This piece carries a gripper's front finger holder and sets its distance and angle. Datum: top of the slide, midway between the holder's screws (x right, y back, z up; mm).
- Holder: two M4 screws from above at x ±5. Its tongue is 7 mm high, with its top at z -6, and fills x -10 to 9 back to y 5. Its full-height body ends at y -4.6. The tongue's back right corner has a radius of 2.5, and a fillet of 2.1 joins its right side to the body.
- Guide: a groove 10 mm wide and 5 deep in a block 10 mm thick, its floor facing left at x -3. One M4 bolt from the left, at y 15.5 and z -10.5 with the slide home.
- A stop at y 8.5 catches the slide there.
- It draws out 18 mm, then swings 30 degrees down about the bolt. The groove flares to let it, below in front of the bolt and above behind it.
- Load: 100 N upward at the finger, 8 mm right of the datum and 19 mm in front; nothing may bend.
- 600 a year.

A long thin blade on a square head, loaded in bending, wants metal. I mill it from 6061-T6 and anodise it black.

The blade is 9.8 mm high, for 0.2 mm of play in the groove, and 7 mm thick, so it stands 2 mm out of the groove and the bolt's washer presses on it alone. The slot is 4.4 mm wide and 22 mm long, which is the travel plus the bolt's 4 mm.

The neck between blade and head is weakest, about 3.7 mm thick. There 100 N on a 26 mm lever, with the sideways offset, gives about 210 MPa, against a yield of about 275.

The head is a roof 6 mm thick over the holder's tongue, with a wall behind and to the right, each 0.2 mm clear of it. The screws clamp roof to tongue, and the walls keep the two square. A shallow window with two deeper ones inside it is cut in the right side.

The model, in build123d:

```python
"""Front slide."""

from build123d import *

UP = (0, 0, 1)
CLEARANCE = {1.6: 1.8, 2.5: 2.9, 3: 3.4, 4: 4.5}
HOLDER_H = 13
MOUNT, MOUNT_PITCH = 4, 10  # two M4 screws, 10 apart, hold the holder; the blade's bolt is M4 too
SLOT_W = 4.4
BLADE_T = 7
FRONT_TRAVEL = 18
SPLITTER_T = 10
GROOVE_W = 10
PAD_FLOOR = 2
SLIDE_LEFT, SLIDE_RIGHT, SLIDE_FRONT, SLIDE_BACK = -10, 12, -4.5, 8.5
TONGUE_H, TONGUE_RIGHT, TONGUE_BACK, TONGUE_R, TONGUE_PLAY = 7, 9, 5, 2.5, 0.2
BLADE_W = GROOVE_W - 0.2
BLADE_Z = -10.5
CLAMP_Y = SLIDE_BACK + PAD_FLOOR + SPLITTER_T / 2
FRONT_SLOT_L, FRONT_SLOT_Y = FRONT_TRAVEL + MOUNT, CLAMP_Y + FRONT_TRAVEL / 2
BLADE_ROOT, BLADE_END = TONGUE_BACK + TONGUE_PLAY, CLAMP_Y + FRONT_TRAVEL + 5.5
SLIDE_HEAD = [(SLIDE_FRONT, -HOLDER_H, 0), (SLIDE_BACK, -HOLDER_H, 0), (SLIDE_BACK, 0, 0), (SLIDE_FRONT, 0, 0)]
SLIDE_BLADE = [(BLADE_ROOT, BLADE_Z - BLADE_W / 2, 0), (BLADE_END, BLADE_Z - BLADE_W / 2, 3),
               (BLADE_END, BLADE_Z + BLADE_W / 2, 3), (SLIDE_BACK, BLADE_Z + BLADE_W / 2, 1.7), (SLIDE_BACK, 0, 0), (BLADE_ROOT, 0, 0)]
TONGUE_SEAT = [(SLIDE_LEFT - 5, SLIDE_FRONT - 5, 0), (TONGUE_RIGHT + 6.5, SLIDE_FRONT - 5, 0), (TONGUE_RIGHT + TONGUE_PLAY, SLIDE_FRONT + 1.3, 0),
               (TONGUE_RIGHT + TONGUE_PLAY, BLADE_ROOT, TONGUE_R), (SLIDE_LEFT - 5, BLADE_ROOT, 0)]  # (x, y)
WINDOW_H, WINDOW_R = 9, 1.1
SLIDE_WINDOWS = [(2, 9, 1), (-1.1, 2.8, 1.8), (4, 5, 1.8)]  # middle, width, depth
FRONT_MOUNTS = [(-MOUNT_PITCH / 2, 0), (MOUNT_PITCH / 2, 0)]


def outline(corners, plane=Plane.XY):
    """A face through corners (u, v, radius)."""
    with BuildSketch(plane) as sketch:
        turning = sum(a[0] * b[1] - b[0] * a[1] for a, b in zip(corners, corners[1:] + corners[:1]))
        Polygon(*[c[:2] for c in (corners if turning > 0 else corners[::-1])], align=None)
        for u, v, radius in corners:
            if radius:
                fillet(sketch.vertices().sort_by_distance((u, v, 0))[0], radius)
    return sketch.sketch


def oblong(width, height, radius, u=0, v=0):
    return [(u + a * width / 2, v + b * height / 2, radius) for a, b in ((-1, -1), (1, -1), (1, 1), (-1, 1))]


def at_z(z, points):
    return [(x, y, z) for x, y in points]


def facing(way, point, x_dir=None):
    return Plane(origin=point, x_dir=x_dir, z_dir=way).location


def on(way, *points):
    """Places for holes in a face that looks that way."""
    return Locations(*[facing(way, point) for point in points])


with BuildPart() as slide:
    side = Plane.YZ.offset(SLIDE_LEFT)
    extrude(outline(SLIDE_HEAD, side), SLIDE_RIGHT - SLIDE_LEFT)
    extrude(outline(SLIDE_BLADE, side), BLADE_T)
    with BuildSketch(side):
        with Locations((FRONT_SLOT_Y, BLADE_Z)):
            SlotOverall(FRONT_SLOT_L, SLOT_W)
    extrude(amount=BLADE_T, mode=Mode.SUBTRACT)
    extrude(outline(TONGUE_SEAT, Plane.XY.offset(-HOLDER_H)), TONGUE_H, mode=Mode.SUBTRACT)
    for middle, width, depth in SLIDE_WINDOWS:
        extrude(outline(oblong(width, WINDOW_H, WINDOW_R, middle, -HOLDER_H / 2), Plane.YZ.offset(SLIDE_RIGHT)), -depth, mode=Mode.SUBTRACT)
    with on(UP, *at_z(0, FRONT_MOUNTS)):
        Hole(CLEARANCE[4] / 2)

result = slide.part
```
